The debris canister of a pool cleaner drops in from above and is lifted out by hand; this part clicks its rear edge down. Take the front face of a fixed upright wall, at the axis of its pilot hole for a 3.5 mm screw, as datum. The wall ends 9.4 mm above that axis. The canister's skirt comes down with its inner face 1.8 mm behind that face. It is 2.8 mm thick and has a window 18 mm wide, whose sill ends 18 mm above the screw and which is 7 mm high. There is 5 mm of free room ahead of the wall, screw head included. It works in chlorinated water for years of daily emptying. Two serve each cleaner, 40,000 a year.

The part must give way twice at each emptying, so I make it a sprung leaf in acetal, moulded flat-on with the parting along the leaf. It is 16 mm wide, which leaves 1 mm each side in the window, and 1.5 mm thick. Its nose stands 3.6 mm behind the wall's face and so enters the window by 1.8 mm. Both flanks of the nose slope: the upper one lets the skirt push past on the way down, the lower one lets a firm pull free it again. From the screw head's edge to the nose is about 17.5 mm, so the strain is 1.5 × 1.5 × 1.8 / 17.5² = 1.3%, which acetal takes repeatedly. One 3.9 mm hole passes the screw. Leaf and screw head together need 4.4 mm of the 5 mm ahead of the wall.

The part in build123d (millimetres):

```python
"""Rear catch. A leaf whose nose clicks 1.8 deep into the lid's rear skirt.
x runs to the rear and z up; the datum, the wall's front face at the screw's axis, lies at x = 154.2, z = 160."""

import math
from build123d import *

WALL = 2.8  # body mouldings
CATCH_WIDTH = 16
CATCH_Z = 178
GRILLE_X = 157
CATCH_SCREW_Z, CATCH_THICK, CATCH_NOSE = 160, 1.5, 3.6


def outline(points, at=Plane.XY, inset=0.0):
    """A closed line through corners (u, v) or (u, v, radius), moved inward by inset."""
    spots = [Vector(*p[:2]) for p in points]
    way = math.copysign(1, sum(a.cross(b).Z for a, b in zip(spots, spots[1:] + spots[:1])))
    bends = []
    for k, p in enumerate(spots):
        a, b = (p - spots[k - 1]).normalized(), (spots[(k + 1) % len(spots)] - p).normalized()
        p += Vector(-a.Y - b.Y, a.X + b.X) * (way * inset / (1 + a.dot(b)))
        turn = math.atan2(a.cross(b).Z, a.dot(b))
        if len(points[k]) > 2 and abs(turn) > 1e-6:
            radius = max(points[k][2] - inset * math.copysign(1, turn * way), 0.3)
            reach = radius * math.tan(abs(turn) / 2)
            bends.append([p - a * reach, p + (b - a).normalized() * (radius / math.cos(turn / 2) - radius), p + b * reach])
        else:
            bends.append([p])
    edges = []
    for bend, following in zip(bends, bends[1:] + bends[:1]):
        if len(bend) == 3:
            edges.append(Edge.make_three_point_arc(*bend))
        if (following[0] - bend[-1]).length > 1e-4:
            edges.append(Edge.make_line(bend[-1], following[0]))
    return at * Wire(edges)


def slab(points, *levels, at=Plane.XY, smooth=False):
    """An outline drawn through levels, each a height or (height, inset): an extrusion, with draft or chamfers."""
    levels = [v if isinstance(v, tuple) else (v, 0) for v in levels]
    wires = [outline(points, at.offset(height), inset) for height, inset in levels]
    if len(levels) == 2 and levels[0][1] == levels[1][1]:
        return Solid.extrude(Face(wires[0]), at.z_dir * (levels[1][0] - levels[0][0]))
    return Solid.make_loft(wires, ruled=not smooth)


def across(points, y0, y1, inset=0.0):
    """A side profile (x, z), extruded from y0 to y1."""
    return slab(points, (-y0, inset), (-y1, inset), at=Plane.XZ)


def turned(points, at=Plane.XY):
    """A profile (r, z), revolved about the z of at."""
    return at * Solid.revolve(Face(outline(points, Plane.XZ)), 360, Axis.Z)


def rod(d, start, end, at=Plane.XY, draft=0.0):
    """A round pin of diameter d at start, which narrows by draft toward its end."""
    return turned([(0, start), (d / 2, start), (d / 2 - draft * abs(end - start), end), (0, end)], at)


def lengthways(y, z, x=0, way=1):
    return Plane((x, y, z), x_dir=(0, 1, 0), z_dir=(way, 0, 0))


def strip(line, thick, half):
    """A bent strip along a line (x, z), thickened to its left, across the middle."""
    spots = [Vector(*p) for p in line]
    ways = [(b - a).normalized() for a, b in zip(spots, spots[1:])]
    other = [p + Vector(-a.Y - b.Y, a.X + b.X) * (thick / (1 + a.dot(b))) for p, a, b in zip(spots, ways[:1] + ways, ways + ways[-1:])]
    return across(list(line) + [(p.X, p.Y) for p in other[::-1]], -half, half)


def catch_line():
    x = GRILLE_X - WALL
    return [(x, CATCH_SCREW_Z - 6), (x, CATCH_Z - 1.7), (x + CATCH_NOSE, CATCH_Z + 2), (x + CATCH_NOSE, CATCH_Z + 3.3), (x - 0.2, CATCH_Z + 8)]


with BuildPart() as catch:
    add(strip(catch_line(), CATCH_THICK, CATCH_WIDTH / 2))
    add(rod(3.9, 140, 160, lengthways(0, CATCH_SCREW_Z)), mode=Mode.SUBTRACT)

result = catch.part
```
